The rotor shaft of a small motor drives a gearbox through this gear, at 4,650 rpm in both directions with 0.1 N m at peak. The shaft's end is ground to 3.515 mm, within 0.0025 mm either way, for 6 mm in front of a 5 mm shoulder. Measured forward from that shoulder, three moulded plastic planets lie from 1.2 to 6.2 mm, and a turning carrier plate begins at 6.3 mm. The planets have 21 teeth of module 0.5 and 20 degrees, centred 9 mm from the shaft. The gear enters between them blind when the motor is set on, through a washer with a 9.4 mm bore. There is grease. 40,000 are made a year.

The centre distance leaves 15 teeth, with a tip diameter of 8.5 mm that passes the washer. Tooth load is small: 100 / (3 x 3.75) = 9 N a mesh. Wear and the fit on the shaft decide the material.

Between bore and tooth roots there is only 1.4 mm, too little for a key or a screw, so the gear is pressed on. The 3.5 mm bore gives 0.015 mm of interference. That puts roughly 590 MPa of hoop stress at the bore, which calls for a strong steel. Even at 0.005 mm the grip holds about 1.2 N m.

Case-hardened 16MnCr5 takes that stress and keeps the flanks smooth against plastic. The teeth are hobbed straight through. At 6 mm the gear fills its seat and stays 0.3 mm off the carrier. Chamfers of 0.3 mm on the tooth ends help it find the planets.

The model, in CadQuery:

```python
"""Pinion."""

from math import acos, cos, degrees, pi, radians, sin, tan
import cadquery as cq

LEAD_IN = 0.3
MODULE, PRESSURE_ANGLE, BACKLASH = 0.5, 20, 0.04  # backlash off each tooth
SUN_TEETH = 15
PINION_W, PINION_BORE = 6, 3.5


def polar(r, angle):
    return r * cos(radians(angle)), r * sin(radians(angle))


def flank(teeth, root_r, tip_r, thinning):
    """(radius, half angle) at the foot, the middle and the tip of an involute flank."""
    pitch_r = MODULE * teeth / 2
    base_r = pitch_r * cos(radians(PRESSURE_ANGLE))

    def involute(r):
        return tan(acos(base_r / r)) - acos(base_r / r)

    foot_r = max(base_r, root_r)
    half = (pi * MODULE / 2 - thinning) / (2 * pitch_r) + involute(pitch_r)
    return [(r, degrees(half - involute(r))) for r in (foot_r, pitch_r, tip_r)]


def gear_outline(teeth, root_r, tip_r, thinning):
    """A spur gear with a tooth centred on +x."""
    points, step = flank(teeth, root_r, tip_r, thinning), 360 / teeth
    (foot_r, foot), (mid_r, mid), (_, tip) = points
    outline = cq.Workplane("XY").moveTo(*polar(root_r, -foot))
    for k in range(teeth):
        a = k * step
        if foot_r > root_r:
            outline = outline.lineTo(*polar(foot_r, a - foot))
        outline = (
            outline
            .threePointArc(polar(mid_r, a - mid), polar(tip_r, a - tip))
            .threePointArc(polar(tip_r, a), polar(tip_r, a + tip))
            .threePointArc(polar(mid_r, a + mid), polar(foot_r, a + foot))
        )
        if foot_r > root_r:
            outline = outline.lineTo(*polar(root_r, a + foot))
        outline = outline.threePointArc(
            polar(root_r, a + step / 2), polar(root_r, a + step - foot)
        )
    return outline.close()


def tip_radius(teeth):
    return MODULE * (teeth / 2 + 1)


def spur(teeth, backlash=BACKLASH):
    return gear_outline(teeth, MODULE * (teeth / 2 - 1.25), tip_radius(teeth), backlash)


teeth = SUN_TEETH
face = PINION_W
bore = PINION_BORE

result = (
    cq.Workplane("XY")
    .circle(tip_radius(teeth))
    .extrude(face)
    .edges("%CIRCLE")
    .chamfer(LEAD_IN)
    .intersect(spur(teeth).extrude(face))
    .faces(">Z")
    .workplane(origin=(0, 0, face))
    .hole(bore)
)
```
